The rear end of a closed motor needs a lid that also carries the rotor's rear bearing. z = 0 is the motor's outermost rear face; +z points inward.

Requirements:
- Joint with the housing at z = 4.5: bore 51 mm, outline 60 mm square with 40 mm flats and a 3.5 mm radius rib at each screw.
- Four M3 x 55 tie screws at x, y = ±22.5, heads 5.5 mm across and 3 mm high. Their threads start at z = 53 and need 5 mm; the heads may not stand out.
- A 22 mm bearing at z = 3 to 10, free to slide, pressed by a wave washer 21.5 mm across in the 1 mm behind it.
- Five 1 mm signal wires arch back to z = 2.6 at radius 17 to 21, within one quarter between two flats' centre lines.
- A cable cover laps over one flat, so nothing may stand beyond the outline.
- Dust outside; 5,000 a year.

At 5,000 a year a ribbed lid with a bearing hub pays for a die, so it is cast in A380. Spigot, joint face and bearing seat are then turned in one chucking, which keeps the bearing in line with the housing.

The hub is 28 mm across round the 22 mm seat, a 3 mm wall, and rises to z = 9.5. Its floor at z = 2 carries the wave washer. The 50.96 mm spigot is 2 mm long.

Four ribs, 2.5 mm thick, tie the hub to the spigot, one in line with the middle of each flat. The pockets between them reach down to z = 2 and take the arching wires. Because all four quarters are alike, the lid fits any way round.

The screw heads sit in reliefs 3 mm deep, flush with the rear face, with 1.5 mm of metal under them. Draft is 1 degree outside and 2.5 degrees on the cored faces.

CAD program (FreeCAD, mm):

```python
"""Rear shield. Die casting; z = 0 is the motor's rear face."""

import math
import FreeCAD as App
import Part
from FreeCAD import Vector

LEAD = 0.4  # lead-in chamfer of seats and spigots
DRAFT = 1
CORE_DRAFT = 2.5
CAST_R = 0.6
SPIGOT_PLAY = 0.04  # spigots and recesses are turned to IT8
M3_CLEAR = 3.4
FRAME = 60
FLAT = 40
EDGE_R = 1.5
RIB_AT = 22.5
RIB_R = 3.5
GROOVE_R = 0.8
REAR_T = 4.5
SHIELD_SPIGOT_L = 2
REAR_BORE = 51
HEAD_RELIEF_R, HEAD_RELIEF_H = 4.2, 3
ROTOR_BEARING = (8, 22, 7)  # 608-2RS
HUB_D = 28
REAR_ROOM_D, REAR_FLOOR, REAR_HUB_H, REAR_RIB_T, REAR_RIBS = 46, 2, 9.5, 2.5, 4  # a rib to each flat: the Hall wires have their pocket whichever way the shield goes on
DIMPLE_D, DIMPLE_DEPTH = 16, 0.5


def frame_outline(z=0, inset=0):
    """The motor's section: a square whose corners are relieved round a rib for each tie screw."""
    far, near = FRAME / 2 - EDGE_R, FLAT / 2 - EDGE_R
    groove_y = FLAT / 2 + GROOVE_R
    a = math.degrees(math.asin((RIB_AT - groove_y) / (RIB_R + GROOVE_R)))
    groove_x = RIB_AT + (RIB_R + GROOVE_R) * math.cos(math.radians(a))
    # arcs of one corner, counterclockwise: centre, radius, start and end angle
    corner = [
        (far, near, EDGE_R - inset, 0, 90),
        (groove_x, groove_y, GROOVE_R + inset, 270, 180 - a),
        (RIB_AT, RIB_AT, RIB_R - inset, -a, 90 + a),
        (groove_y, groove_x, GROOVE_R + inset, a - 90, -180),
        (near, far, EDGE_R - inset, 0, 90),
    ]
    arcs = []
    for i in range(4):
        turn = App.Rotation(Vector(0, 0, 1), 90 * i)
        for x, y, r, start, end in corner:
            angles = [math.radians(t) for t in (start, (start + end) / 2, end)]
            arcs.append([turn.multVec(Vector(x + r * math.cos(t), y + r * math.sin(t), z)) for t in angles])
    edges = []
    for arc, following in zip(arcs, arcs[1:] + arcs[:1]):
        edges.append(Part.Arc(*arc).toShape())
        if arc[2].distanceToPoint(following[0]) > 1e-6:
            edges.append(Part.LineSegment(arc[2], following[0]).toShape())
    return Part.Wire(edges)


def round_edges(part, d, z):
    return [e for e in part.Edges if isinstance(e.Curve, Part.Circle) and abs(e.Curve.Radius - d / 2) < 0.002 and abs(e.Curve.Center.z - z) < 0.002 and math.hypot(e.Curve.Center.x, e.Curve.Center.y) < 0.002]


def flat_edges(part, z):
    return [e for e in part.Edges if all(abs(e.valueAt(t).z - z) < 0.002 for t in (e.FirstParameter, (e.FirstParameter + e.LastParameter) / 2, e.LastParameter))]


TIE_SCREWS = [(x * RIB_AT, y * RIB_AT) for x, y in ((1, 1), (-1, 1), (-1, -1), (1, -1))]


def rib_outline(z, inset=0):
    x1 = HUB_D / 2 - 1 + inset
    x2 = REAR_ROOM_D / 2 + 1 - inset
    y = REAR_RIB_T / 2 - inset
    return Part.makePolygon([Vector(x1, -y, z), Vector(x2, -y, z), Vector(x2, y, z), Vector(x1, y, z), Vector(x1, -y, z)])


def rear_shield_body():
    top, slope = REAR_T + SHIELD_SPIGOT_L, math.tan(math.radians(CORE_DRAFT))
    inset = REAR_T * math.tan(math.radians(DRAFT))
    body = Part.makeLoft([frame_outline(0, inset), frame_outline(REAR_T)], True, True)
    # the heads of the tie screws lie in line with the ribs
    for x, y in TIE_SCREWS:
        body = body.cut(Part.makeCone(HEAD_RELIEF_R + HEAD_RELIEF_H * slope, HEAD_RELIEF_R, HEAD_RELIEF_H, Vector(x, y, 0)))
    # spigot, bearing hub, and ribs between them
    floor = Vector(0, 0, REAR_FLOOR)
    body = body.fuse(Part.makeCylinder((REAR_BORE - SPIGOT_PLAY) / 2, top))
    body = body.cut(Part.makeCone(REAR_ROOM_D / 2 - (top - REAR_FLOOR) * slope, REAR_ROOM_D / 2, top - REAR_FLOOR, floor))
    body = body.fuse(Part.makeCone(HUB_D / 2 + (REAR_HUB_H - REAR_FLOOR) * slope, HUB_D / 2, REAR_HUB_H - REAR_FLOOR, floor))
    body = body.removeSplitter()
    body = body.makeFillet(CAST_R, [e for e in flat_edges(body, REAR_FLOOR) if e.valueAt(e.FirstParameter).Length > HUB_D / 2])
    rib = Part.makeLoft([rib_outline(REAR_FLOOR), rib_outline(top, (top - REAR_FLOOR) * slope)], True, True)
    ribs = [rib.rotated(Vector(0, 0, 0), Vector(0, 0, 1), i * 360 / REAR_RIBS) for i in range(REAR_RIBS)]
    return body.multiFuse(ribs).removeSplitter()


seat = ROTOR_BEARING[1]
shield = rear_shield_body()
for x, y in TIE_SCREWS:
    shield = shield.cut(Part.makeCylinder(M3_CLEAR / 2, REAR_T, Vector(x, y, 0)))
# bearing seat and lead-ins
shield = shield.cut(Part.makeCylinder(seat / 2, REAR_HUB_H, Vector(0, 0, REAR_FLOOR)))
shield = shield.cut(Part.makeCone(DIMPLE_D / 2 - DIMPLE_DEPTH, DIMPLE_D / 2, DIMPLE_DEPTH, Vector(0, 0, REAR_FLOOR - DIMPLE_DEPTH)))
shield = shield.removeSplitter()
shield = shield.makeChamfer(LEAD, round_edges(shield, seat, REAR_HUB_H) + round_edges(shield, REAR_BORE - SPIGOT_PLAY, REAR_T + SHIELD_SPIGOT_L))

result = shield
Part.show(result)
```
